A drone's two battery cartridges hang under its body, and this is their housing. 60 a year. Datum: the body plate's underside, x right, y forward, z up.

- Cartridges: 88 x 312 x 58 mm, 4 kg each, centred at x = ±45, z = −34.5, rear ends at y = −156. They are drawn out rearward.
- Sockets, 44 x 22, float 1 mm each way at x = ±63, z = −34.5, ahead of 3 mm foam pads; flange screws 17 above and below.
- Plate: M3 holes at (±96.5; −92, 62, 145). It is cut away ahead of y = 148, within x = ±30 there, widening to ±39.2 at y = 158 and ±44.7 at y = 164. M3 screw heads, 5.7 across, stand 1.7 mm below it, beside the notch at (±44, 153).
- Two 6 mm cross plates at y = ±37.1 cradle you: floor at z = −66, sides at ±92.6. You also steady them fore and aft.
- Door, 190 wide inside: it rises 9 mm to shut. Its hooks, 2.7 deep and 8 high, pass yours at y = −145, z = −34.5 ± 18; a detent nub sits between.

3 g landings; light rain.

With hooks, lips and windows in one box and only 60 a year, sintered PA12 wins: a mould would need slides and never pay.

The cross plates carry the weight. The floor's underside lies at −65.7 mm, 0.3 mm above them, so under load it settles there and the six screws only locate the box. That allows 2.2 mm walls. Pairs of 3 mm ribs straddle each cross plate with 0.3 mm play and keep it upright.

Each cartridge stands on the floor, under 2 mm lips with 0.4 mm play, and a thin guide parts the two. The front bulkhead is 6 mm thick, because the sockets' tapping screws bite there and it takes the push of plugging in. Its windows leave the sockets their 1 mm of float.

The plate's notch would let rain in, so the bay has its own roof there. At the bulkhead the notch reaches x = ±39.2, so a roof that ended at ±38 would leave a 1.2 mm gap at each front corner. This one reaches ±40.5, which laps the plate there by about 1 mm and still clears the screw heads by 0.6 mm. Screw bosses stand outside the walls with heat-set inserts. Six slots in the floor drain and vent it. Ramps on the hooks draw the door home.

The part in build123d (millimetres):

```python
"""Battery bay."""

import math
from build123d import *

INSERT_D, INSERT_L = 4, 4  # heat-set insert M3
PILOT = 2.3  # for 2.9 mm tapping screws
ARM_Z = 437  # the drone's arms above the ground; PACK_Z and BAY_BOTTOM count from the ground too, and less BELLY_Z they give the brief's z
PLATE_T, BODY_H = 2.5, 40
FLOOR_Z = ARM_Z - BODY_H / 2
BELLY_Z = FLOOR_Z - PLATE_T
NOTCH_Y = 148
BOSS_Z = 33
PACK, PACK_X, PACK_Z, PACK_REAR = (88, 312, 58), 45, 380, -156
PACK_PLUG_X = 18
SOCKET = (44, 20, 22)
SOCKET_FLOAT = 1
SOCKET_SCREW = 17
PAD_GAP = 2
BAY_W, BAY_WALL, BAY_R, BAY_BOTTOM, BAY_REAR, BULKHEAD_T = 184, 2.2, 3, 348.8, -153, 6
BAY_FRONT = PACK_REAR + PACK[1] + PAD_GAP
BAY_LIP, BAY_LIP_T, BAY_PLAY = 8, 2, 0.4  # lips that hold the cartridges down
BAY_SCREWS = [(96.5, -92), (96.5, 62), (96.5, 145)]
CLAW_Y = -145
CLAW_Z = 18
CLAW = (2.7, 5, 8)
BAY_NUB = [(0, -6), (1.8, -1.5), (1.8, -1), (0, 0.8)]
HANGER_T = 6
HANGER_FACE = BOSS_Z + 1.1
HANGER_PLAY = 0.3
HANGER_Y = [way * (HANGER_FACE + HANGER_T / 2) for way in (-1, 1)]
UP = (0, 0, 1)
DOWN = (0, 0, -1)
AFT = (0, -1, 0)
ON_FLOOR = (Align.CENTER, Align.CENTER, Align.MIN)


def both_sides(points):
    """The right half's points, then their mirror images in reverse."""
    return [*points, *[(-x, *rest) for x, *rest in reversed(points) if x]]


def holes(diameter, depth, places, way=DOWN):
    with Locations(*[Plane(place, z_dir=way) for place in places]):
        Cylinder(diameter / 2, depth, align=ON_FLOOR, mode=Mode.SUBTRACT)


def bosses(diameter, height, places, way=UP):
    with Locations(*[Plane(place, z_dir=way) for place in places]):
        Cylinder(diameter / 2, height, align=ON_FLOOR)


def block(x0, x1, y0, y1, z0, z1, mode=Mode.ADD):
    with Locations(((x0 + x1) / 2, (y0 + y1) / 2, (z0 + z1) / 2)):
        Box(abs(x1 - x0), abs(y1 - y0), abs(z1 - z0), mode=mode)


def door_catch(root, way, nub):
    """Claws and a detent's nub on both sides: on the bay (way -1) the claws stand behind CLAW_Y, in the door (1) ahead of it. Their ramps draw the door home."""
    middle, (proud, length, height) = PACK_Z - BELLY_Z, CLAW
    ramped = [(0, -height / 2), (length, -height / 2), (length, height / 2), (1.5, height / 2), (0, 1)]
    with BuildPart() as catch:
        with BuildSketch(Plane.YZ.offset(root)):
            with Locations((CLAW_Y, middle - CLAW_Z), (CLAW_Y, middle + CLAW_Z)):
                Polygon(*[(way * y, way * z) for y, z in ramped], align=None)
        extrude(amount=-way * proud)
        with BuildSketch(Plane.XZ.offset(-CLAW_Y)):
            Polygon(*[(BAY_W / 2 + x, middle + z) for x, z in nub], align=None)
        extrude(amount=length, both=True)
        mirror(about=Plane.YZ)
    return catch.part


half, room, bottom, front = BAY_W / 2, BAY_W / 2 - BAY_WALL, BAY_BOTTOM - BELLY_Z, BAY_FRONT + BULKHEAD_T
middle, socket_x, catch = PACK_Z - BELLY_Z, PACK_X + PACK_PLUG_X, door_catch(BAY_W / 2, -1, BAY_NUB)
lip = middle + PACK[2] / 2 + BAY_PLAY
with BuildPart() as bay:
    block(-half, half, BAY_REAR, front, bottom, 0)
    fillet(bay.edges().filter_by(Axis.Y).group_by(Axis.Z)[0], BAY_R)
    add(catch)
    for x, y in both_sides(BAY_SCREWS):
        block(math.copysign(room, x), x, y - 4.5, y + 4.5, -14, 0)
        bosses(9, 14, [(x, y, 0)], DOWN)
        holes(INSERT_D, INSERT_L + 2, [(x, y, 0)])
    block(-room, room, BAY_REAR, BAY_FRONT, bottom + BAY_WALL, 0, Mode.SUBTRACT)
    block(-0.7, 0.7, BAY_REAR, BAY_FRONT, bottom, lip)  # guide between the two cartridges
    for x0, x1 in ((-room, BAY_LIP - room), (-BAY_LIP, BAY_LIP), (room - BAY_LIP, room)):
        block(x0, x1, BAY_REAR, BAY_FRONT, lip, lip + BAY_LIP_T)
    block(-40.5, 40.5, NOTCH_Y - 2, BAY_FRONT, -BAY_WALL, 0)  # roof under the nose notch; it laps the plate's edges, and stops short of the screw heads beside them
    with Locations(*[(0, y + way * (HANGER_T / 2 + HANGER_PLAY + 1.5), bottom) for y in HANGER_Y for way in (-1, 1)]):  # ribs that brace the two cross plates (HANGER) fore and aft
        Box(BAY_W - 40, 3, 3, align=(Align.CENTER, Align.CENTER, Align.MAX))
    with Locations((-socket_x, front, middle), (socket_x, front, middle)):  # windows for the sockets
        Box(SOCKET[0] + 2 * SOCKET_FLOAT, 2 * BULKHEAD_T, SOCKET[2] + 2 * SOCKET_FLOAT, mode=Mode.SUBTRACT)
    holes(PILOT, BULKHEAD_T, [(x, front, middle + z) for x in (-socket_x, socket_x) for z in (-SOCKET_SCREW, SOCKET_SCREW)], AFT)
    with Locations(*[(x, y, bottom) for x in (-PACK_X, PACK_X) for y in (-70, 0, 100)]):  # drains and vents
        Box(50, 4, 3 * BAY_WALL, mode=Mode.SUBTRACT)

result = bay.part
```
